Design the cover that keeps grease in and salt dust out at the outer end of a swinging link's hub on a palletizing robot, 600 a year. Measured from the hub's end face, which is about 125 mm across, the bore is 94.96 mm and free for 30 mm down to a bearing; in it stand an 84 mm lock nut whose outer face lies 12.5 mm deep, and an M20 rod end that rises 1 mm above the face. The cover carries no load but gets knocked in transport, and it comes off only when the bearing is serviced.

With no load to carry, the cover can hold by its own press fit, which saves screws and threads in the hub. The skirt is 95.02 mm outside, 0.06 mm over the bore, and 12 mm deep. Its wall is 3.5 mm, stiff enough to grip and thin enough to yield a little as it goes in.

A 112 mm rim, 6 mm high, seats on the hub's face, sets the depth and takes the knocks. The inside is hollowed to 3 mm above the face, so the rod's end keeps 2 mm of air under a 3 mm top.

It is turned from a slug of 6061-T6 in two chuckings: the first end gives the skirt, the second the top. Aluminium doesn't rust under chipped paint, and it is quick to turn.

For service the cover is levered off. A rim that lay flat on the hub all round would leave nothing to get a lever under, so its underside is turned back by 2 mm outside a diameter of 104 mm, in the same chucking as the skirt. That leaves a gap 4 mm deep for two levers, which bear on the hub's face, and 4 mm of rim above it.

The part in FreeCAD (millimetres):

```python
"""Link cap."""

import FreeCAD as App
import Part
from FreeCAD import Vector

LEAD_IN = 0.8
PRESS = 0.06
SHRINK = 0.04
ELBOW_BEARING = (60, 95, 23)


def half_section(profile):
    """The face of a round piece from points (diameter, z); a third number chamfers that corner."""
    points, corners = [Vector(p[0] / 2, 0, p[1]) for p in profile], []
    for k, p in enumerate(points):
        near = (points[k - 1], points[(k + 1) % len(points)])
        corners += [p + (q - p).normalize() * profile[k][2] for q in near] if len(profile[k]) > 2 else [p]
    return Part.Face(Part.makePolygon(corners + corners[:1]))


bore = ELBOW_BEARING[1] - SHRINK
depth = 12
rim = 112
height = 6
seat, gap = 104, 2  # outside its seat the rim stands clear of the hub, for two levers

d = bore + PRESS
section = half_section([
    (0, height), (rim, height, 1.5), (rim, gap), (seat, gap), (seat, 0), (d, 0),
    (d, -depth, LEAD_IN), (bore - 7, -depth), (bore - 7, height - 3), (0, height - 3),
])
cap = section.revolve(Vector(0, 0, 0), Vector(0, 0, 1), 360)

result = cap
Part.show(result)
```
